A 4 mm steel stem slides 6 mm back and forth along a fixed deck in a vacuum sensor head, and its front end needs a dry bearing that also holds the return spring. Heights are from the deck's top and widths from the stem's axis, which lies 0.5 mm below that top in a trough 7 mm wide and 4.1 mm deep; M2 threads sit 6.5 mm to each side, 2 mm behind the stem's tip at rest, and a cover closes the space 8 mm up. The spring, 6.4 mm outside and 4.4 mm inside, pushes forward on the bearing's rear face with 25 to 43 N, the stem reaches 5 mm past that face at rest, and it leans sideways with up to 20 N. No grease is possible, the head is baked at 130 °C, and 200 are needed a year.

The spring's force acts only 0.5 mm below the deck's top, almost in the plane of the joint, so it barely tips the part. Two M2 screws through a flange 19 mm wide and 3.5 mm high are enough to hold it.

A keel 6.6 mm wide reaches 3.8 mm down into the trough, with 0.2 mm of room a side and 0.3 mm beneath. Together with the flange above, it surrounds the bore and gives the spring a full seat: the coil spans 3.2 mm from the axis and the keel 3.3 mm. Pressure there is 43 N / 17 mm² = 2.5 MPa.

PEEK slides on steel without grease and stands the bake. The 4.2 mm bore gives the stem 0.2 mm of play. With 5 mm engaged at rest, side pressure is 20 N / (4 × 5 mm) = 1 MPa. The part is 6 mm long, milled from plate, and needs no mould at 200 a year.

CAD program (build123d, mm):

```python
"""Stem guide. x runs forward along the stem, whose axis is at y = 8.5; the deck's top is at z = 42.5."""

from build123d import *

CLEAR = {2: 2.4, 3: 3.4}
EDGE = 0.3
DECK_Z = 42.5
STEM_Y = 8.5
STEM_Z = 42
TROUGH_W = 7
TROUGH_Z = 38.4
GUIDE_X, GUIDE_L, GUIDE_W, GUIDE_TOP, GUIDE_PITCH, GUIDE_BORE = 20, 6, 19, 46, 13, 4.2
GUIDE_SCREWS = [(GUIDE_X + GUIDE_L / 2, STEM_Y + side * GUIDE_PITCH / 2) for side in (-1, 1)]


def rod(d, z0, z1, mode=Mode.ADD):
    with Locations((0, 0, (z0 + z1) / 2)):
        Cylinder(d / 2, z1 - z0, mode=mode)


def bore(d, z0, z1, places=((0, 0),)):
    with Locations(*places):
        rod(d, z0, z1, Mode.SUBTRACT)


def prism(sketch, z0, z1, mode=Mode.ADD):
    extrude(Pos(0, 0, z0) * sketch, z1 - z0, dir=(0, 0, 1), mode=mode)


def guide_outline(width):
    with BuildSketch() as outline, Locations((GUIDE_X + GUIDE_L / 2, STEM_Y)):
        RectangleRounded(GUIDE_L, width, EDGE)
    return outline.sketch


with BuildPart() as guide:
    prism(guide_outline(GUIDE_W), DECK_Z, GUIDE_TOP)
    prism(guide_outline(TROUGH_W - 0.4), TROUGH_Z + EDGE, DECK_Z)
    bore(CLEAR[2], DECK_Z, GUIDE_TOP, GUIDE_SCREWS)
    bore(GUIDE_BORE, GUIDE_X, GUIDE_X + GUIDE_L, [Pos(0, STEM_Y, STEM_Z) * Rot(Y=90)])

result = guide.part
```
